- Lower slide of a manual wafer probe station's XY stage: moves 100 mm along x, carries the y axis. Origin: its middle, at the height of the rail blocks' tops.
- Below: four rail blocks at x ±28, y ±65, each with M3 threads 15 × 20 apart and 3.5 deep.
- Drive nut: 16 high, screw axis along x at y -10, z 14; M4 screws at y -10 ± 10.5.
- Above: two rail beams, 14 × 195, at x ±50; M4 threads at y -75, 25 and 75.
- Y screw: end blocks 40 × 16, inner faces at y ±100; a third, steadying block centred at y -171. M4 screws at x ±14.
- Steady's bush, y -176: 100 N on the knob × 86 / 62.5 = 138 N up or down.
- Fixed blocks at x ±115 end the travel, with up to 1.1 kN.
- Front wall: y -181.
- 60 a year.

One flat plate can carry the drive nut, the y screw and both beams, so I mill it from ground 6061 plate and anodise it.

The thickness follows from the heights. The screw axis lies at 14 and the nut reaches 8 below it, which leaves 6 mm between rail blocks and nut. The nut then sits straight on the plate.

The body is 130 wide, so its edges meet the fixed blocks after 50 mm either way and no separate stops are needed. At 232 long it ends flush with the y screw's end blocks.

A tongue 48 wide runs forward to y -179 under the steadying block, 2 short of the wall. With 138 N at the bush it bends at its root with 138 × 60 / 288 = 29 MPa, low for 6061-T6. Its inner corners have 8 mm radii.

The rail block screws are counterbored 3 deep. An M3 × 6 then reaches 3 mm into the 3.5 mm threads. Beam and nut screws are countersunk from below.

The part in OpenSCAD (millimetres):

```openscad
// X carriage.

$fn = 96;

SIDES = [1, -1];  // right, then left
CLEARANCE = [[2, 2.4], [2.5, 2.9], [3, 3.4], [4, 4.5], [5, 5.5], [6, 6.6]];
COUNTERBORE = [[2, 4.2], [2.5, 5], [3, 6], [4, 8], [5, 10]];
SUNK_HEAD = 2.24;  // ISO 10642, times the thread
BLOCK_BOLTS = [15, 20];
CORNER_R = 4;
STAGE_Y = -50;  // the plate's middle, from the middle of the station's base, as is X_SCREW_Y
STAGE_TRAVEL = 100;
STAGE_BLOCK_AT = 28;
X_RAIL_AT = 65;
Y_RAIL_AT = 50;
X_SCREW_Y = -60;
CARRIAGE_W = 130;
X_CARRIAGE_T = 6;
Y_CARRIAGE_D = 100;
SUPPORT_L = 16;
SUPPORT_BOLT = 14;
Y_SPAN = (Y_CARRIAGE_D + STAGE_TRAVEL) / 2;
NUT_BOLT = 10.5;
BEAM_BOLTS = [-75, 25, 75];
BLOCK_SINK = 3;  // counterbore of the screws into rail blocks
// on a tongue of the plate, a bush steadies the y screw's shaft just behind the front wall
STEADY_AT = 171;
TONGUE_W = 48;
TONGUE_R = 8;

t = X_CARRIAGE_T;
half = Y_SPAN + SUPPORT_L;
eps = 0.01;

// Four points, counter-clockwise from the rear right.
function corners(x, y, z = 0) = [[x, y, z], [-x, y, z], [-x, -y, z], [x, -y, z]];

module at(places) {
    for (place = places) translate(place) children();
}

module rod(d, z0, z1) {
    translate([0, 0, z0]) cylinder(d = d, h = z1 - z0);
}

// The holes go down from z = 0.
module drilled(d, depth) {
    rod(d, -depth - eps, eps);
}

module counterbored(m, depth, sink) {
    drilled(lookup(m, CLEARANCE), depth);
    rod(lookup(m, COUNTERBORE), -sink, eps);
}

module countersunk(m, depth) {
    sink = (SUNK_HEAD - 1) * m / 2;
    drilled(lookup(m, CLEARANCE), depth);
    translate([0, 0, -sink])
        cylinder(r1 = m / 2, r2 = SUNK_HEAD * m / 2 + eps, h = sink + eps);
}

module rounded_rectangle(w, l, r) {
    offset(r = r) offset(delta = -r) square([w, l], center = true);
}

module outline() {
    tongue_l = STEADY_AT + SUPPORT_L / 2;
    // rounds the inner corners beside the tongue
    offset(r = -TONGUE_R) offset(delta = TONGUE_R) union() {
        rounded_rectangle(CARRIAGE_W, 2 * half, CORNER_R);
        translate([0, -tongue_l / 2]) rounded_rectangle(TONGUE_W, tongue_l, CORNER_R);
    }
}

module plate() {
    difference() {
        linear_extrude(t) outline();

        // rail blocks
        at(corners(STAGE_BLOCK_AT, X_RAIL_AT))
            at(corners(BLOCK_BOLTS[0] / 2, BLOCK_BOLTS[1] / 2, t))
                counterbored(3, t, BLOCK_SINK);

        // beams and screw nut, sunk from below
        at([for (side = SIDES, y = BEAM_BOLTS) [side * Y_RAIL_AT, y, 0]])
            rotate([180, 0, 0]) countersunk(4, t);
        at([for (side = SIDES) [0, X_SCREW_Y - STAGE_Y + side * NUT_BOLT, 0]])
            rotate([180, 0, 0]) countersunk(4, t);

        // shaft supports and steady bush
        at(corners(SUPPORT_BOLT, Y_SPAN + SUPPORT_L / 2, t)) drilled(4, t);
        at([for (side = SIDES) [side * SUPPORT_BOLT, -STEADY_AT, t]]) drilled(4, t);
    }
}

plate();
```
